Springs in the oven's door press its sealing plate against the vessel, and the crosspieces they push on bend too easily. Design a stiffener to go along each.

A crosspiece is steel tube, 50.8 mm high, 25.4 mm deep and 2.5 mm thick, spanning 856 mm between two uprights. Two springs, 32 mm in diameter, seat on its rear face at mid-height, 250 mm to each side of the middle. Each pushes forward with 760 N, and loses about 62 N for every millimetre that its seat gives way.

The stiffener lies against the crosspiece's upper or lower edge, on the side toward the door's middle. Measured from the crosspiece's front face, it may reach 10 mm forward and 62 mm back; the moving plate comes to 65 mm. Keep clear of the springs, and of the door's cable, which runs down the hinge-side upright behind the lower crosspiece and takes up to 35 mm beside that upright. Wool fills most of the remaining space. Each door has two crosspieces, so 60 ovens a year need 120 stiffeners.

Depth in the springs' direction is what counts here. The stiffener is 50.8 × 25.4 mm tube of mild steel S235 with a 2.5 mm wall, set on edge so that its 50.8 mm lies front to back. Welded along the crosspiece, it raises the stiffness from about 36,000 to 172,000 mm⁴.

At the springs the pair then gives 760 × 178² × (3 × 856 − 4 × 178) / (6 × 210,000 × 172,000) = 0.2 mm. The crosspiece alone would give about 1 mm and cost each spring some 60 N. The same tube laid flat would leave 0.5 mm.

Its front is level with the crosspiece's. Its back ends 14 mm short of the plate's nearest position, and it passes the springs with 9 mm to spare.

It is 750 mm long and stops 53 mm from each upright, which leaves the cable 18 mm to spare. There the bending moment has fallen to 760 N × 53 mm = 40 N·m, which the crosspiece carries alone at 14 N/mm². Plain saw cuts suffice, and it is coated with the door.

CAD program (OpenSCAD, mm):

```openscad
// Door stiffener. Welded on edge along a door tube: the springs bend the pair by 0.2.

$fn = 96;

TUBE = 50.8;
TUBE_FLAT = 25.4;
POST_WALL = 2.5;
STIFFENER_L = 750;

module oblong(width, height, radius, u = 0, v = 0) {
    translate([u, v])
        offset(r = radius)
            square([width - 2 * radius, height - 2 * radius], center = true);
}

// Extrudes a sketch in y and z.
module along_x(start, end) {
    translate([start, 0, 0])
        rotate([90, 0, 90])
            linear_extrude(height = end - start)
                children();
}

module box_tube(width, height, u, v, wall = POST_WALL) {
    difference() {
        oblong(width, height, wall + 1, u, v);
        oblong(width - 2 * wall, height - 2 * wall, 1, u, v);
    }
}

along_x(-STIFFENER_L / 2, STIFFENER_L / 2)
    box_tube(TUBE, TUBE_FLAT, TUBE / 2, 0);
```
